- Closes the top of a telescopic boom's outer box section, whose other three sides are of welded steel plate.
- Datum: the foot pin's axis, and the boom's centre line. Left and right are as seen from the boom's tip, looking toward its foot. The side plates are 8 thick and 400 high, with outer faces 160 off centre. Their top edges run from 60 to 8,370. The bottom plate is 320 x 10.
- Load: at most 175 kNm of bending, at 1,850. Inside, two 200 x 50 slide pads, 106.5 off centre, press up with 15 kN each anywhere from 680 to 6,180.
- M12 bolts from above hold slide pads (at 8,209 and 8,329, 106.5 each side) and a rope block (at 8,060, 45 and 101 right).
- Sensors stand on top: M4 screws at 300, 21 and 59 each side; M8 at 7,738 and 7,962, 85 left and 40 right. Their screws can't be reached from inside.
- Outdoors; 12 a year.

The plate is the boom's upper flange and also a running surface. I make it of S355, 8,310 x 320 x 10, laser-cut with its six bolt holes, drilled and tapped for the sensors, and then welded to the side plates.

As a flange it closes a box 420 high with a section modulus of 1,687 cm3. Bending of 175 kNm gives 104 MPa.

The pads decide the thickness. Each presses 45 mm inside a side plate, so 15 kN bends the plate across with 0.68 kNm. Over the pad's 200 mm length this is about 205 MPa at 10 mm. At 8 mm it would be 320, with the boom's own bending on top.

Full width brings the plate's edges flush with the side plates' outer faces, for a weld along each edge. The six holes for M12 bolts are 13 across. The eight sensor holes are threaded in the plate itself, since no nut can be held inside. They are drawn at the threads' full 4 and 8, but drilled 3.3 for M4 and 6.8 for M8. The middle of the span has no holes at all.

The part in CadQuery (millimetres):

```python
"""Outer back. x runs from the foot pin's axis toward the tip, and +y is right as seen from the tip; z = 0 is the plate's underside, 290 above that axis."""

import cadquery as cq

SENSOR_HOLES = [(0, -19), (0, 19)]
PAD = (200, 50, 18)
PAD_PITCH = 120
OUTER = dict(start=-20, end=8370, y=160, z=210, flange=10, web=8)
MIDDLE = dict(start=420, end=8620, y=131.5, z=179.5, flange=10, web=6)
OUTER_BACK_START = 60
RETURN_GAP = 30
SHEAVE_LUG_Y = 38
SHEAVE_LUG_T = 20
RETURN_Y = SHEAVE_LUG_Y + SHEAVE_LUG_T + RETURN_GAP / 2
ROPE_BLOCK_X = OUTER["end"] - 310
ROPE_BLOCK_BOLTS = [(ROPE_BLOCK_X, RETURN_Y + y) for y in (-28, 28)]


def mouth_x(section):
    return section["end"] - PAD[0] / 2 - 1


def pad_holes(x, across_at):
    return [(x + s * PAD_PITCH / 2, v) for v in across_at for s in (-1, 1)]


def pad_lines(section):
    """The pads above and below a section lie over its webs."""
    return [s * (section["y"] - PAD[1] / 2) for s in (-1, 1)]


INCLINOMETERS_AT, DRAW_WIRES_AT, DRAW_WIRE_HOLES = [(300, -40), (300, 40)], [(7850, -85), (7850, 40)], [(-112, 0), (112, 0)]


def screws_at(units, screws):
    return [(x + dx, y + dy) for x, y in units for dx, dy in screws]


result = (
    cq.Workplane("XY")
    .moveTo((OUTER_BACK_START + OUTER["end"]) / 2, 0)
    .rect(OUTER["end"] - OUTER_BACK_START, 2 * OUTER["y"])
    .pushPoints(pad_holes(mouth_x(OUTER), pad_lines(MIDDLE)) + ROPE_BLOCK_BOLTS)
    .circle(13 / 2)
    .pushPoints(screws_at(INCLINOMETERS_AT, SENSOR_HOLES))
    .circle(4 / 2)
    .pushPoints(screws_at(DRAW_WIRES_AT, DRAW_WIRE_HOLES))
    .circle(8 / 2)
    .extrude(OUTER["flange"])
)
```
